Under the deck of a grain-stirring machine stand two upright side walls. A hanging auger tries to rock the deck sideways against them. One stiffener on the outside of each wall is to hold the angle.

- Load: the auger's bending of 157 Nm, shared by both sides, so 79 Nm each, in either direction.
- Side wall: aluminium 5052, 3 mm thick, square to the deck, with grain on its far face, which must stay smooth. It has a slot 20.4 mm high and 3.4 mm wide, centred 60 mm below the deck's underside.
- Deck: aluminium 5052, 3 mm thick; reaches 81 mm out from the wall at this place.
- A weld runs along the corner between deck and wall.
- The space is closed and dry after assembly.
- Quantity: 400 a year.

Holding a right angle against 79 Nm is a gusset's job. I cut it from 3 mm aluminium 5052 by laser, so that it welds to deck and wall without further work.

It runs 120 mm down the wall and 65 mm out under the deck, well inside the deck's 81 mm. The corner notch leaves 112 mm of depth at the wall, but only 57 mm under the deck, and the moment has to pass through both. Under the deck 79 Nm gives 79,000 / (3 x 57² / 6) = 49 MPa. Softened by a weld, 5052 still bears 65 MPa before it yields, so the rib holds, with a third in hand.

The long edge slopes, since the corner beyond it would carry little. Both ends finish 12 mm wide instead of in a point, which would burn away under the torch.

A tab of 20 mm enters the wall's slot and sets the height. It is 2.5 mm long in a 3 mm wall, so it can't stick out into the grain. The 8 mm notch lets the rib pass over the corner weld.

The part in FreeCAD (millimetres):

```python
"""Rib. A gusset between deck and chamber wall; its notch clears their weld."""

import FreeCAD as App
import Part
from FreeCAD import Vector

PLATE_T = 3  # deck, chamber and ribs
TAB_W = 20
TAB_H = 2.5
RIB_TAB = 60  # so far under the deck each rib has a tab in its wall
RIB_TOP = 65
RIB_H = 120
RIB_TOE = 12
RIB_NOTCH = 8

RIB_ROOT = [(RIB_NOTCH, 0), (0, -RIB_NOTCH), *[(x, side * TAB_W / 2 - RIB_TAB) for x, side in ((0, 1), (-TAB_H, 1), (-TAB_H, -1), (0, -1))]]
RIB_OUTLINE = [*RIB_ROOT, (0, -RIB_H), (RIB_TOE, -RIB_H), (RIB_TOP, -RIB_TOE), (RIB_TOP, 0)]

points = [Vector(x, -PLATE_T / 2, z) for x, z in RIB_OUTLINE]
rib = Part.Face(Part.makePolygon([*points, points[0]])).extrude(Vector(0, PLATE_T, 0))

result = rib
Part.show(result)
```
